In the cast aluminium upper arm of a robot, a ball bearing of 125 mm outside diameter and 13 mm width needs a precise seat, but the arm's pocket is cut on a router that cannot hold a bearing fit. The pocket is Ø128.3 and 14 mm deep, and the bearing rests on its floor; this ring fills the space between them, is held on a mandrel in line with the opposite joint while it is fixed, and must not stand out of the pocket. It takes up to 2.2 kN radially as the arm swings, and 400 are needed a year.

The lathe can hold the fit that the router cannot, so the accuracy goes into a separate ring, bonded in. I turn it from 6061 tube, the arm's own kind of metal, so both grow alike with heat.

The outside is Ø128, which leaves 0.15 mm all round for epoxy to take up the pocket's errors while the mandrel sets the position. The bore is 125.02 mm, so the bearing slides in without force. The wall is then only 1.5 mm, which is enough because epoxy and casting back it everywhere: 2200 N / (125 × 13 mm) is 1.4 MPa.

At 13.5 mm long it covers the whole bearing and stays 0.5 mm below the pocket's edge. A 0.5 mm bevel leads the bearing in. Bore, outside and bevel come from one chucking.

The part in CadQuery (millimetres):

```python
"""Bearing seat ring."""

import cadquery as cq

LEAD = 0.5  # lead-in of seats and spigots
SLIP = 0.02
RING_WALL = 1.5
S2_OD, S2_WIDTH = 125, 13  # 6820

bore, depth = S2_OD + SLIP, S2_WIDTH + 1
ring_od = round(bore + 2 * RING_WALL)
top = depth - LEAD

# z = 0 lies on the pocket's floor.
profile = [
    (bore / 2, 0),
    (ring_od / 2, 0),
    (ring_od / 2, top),
    (bore / 2 + LEAD, top),
    (bore / 2, top - LEAD),
]

result = cq.Workplane("XZ").polyline(profile).close().revolve(360, (0, 0), (0, 1))
```
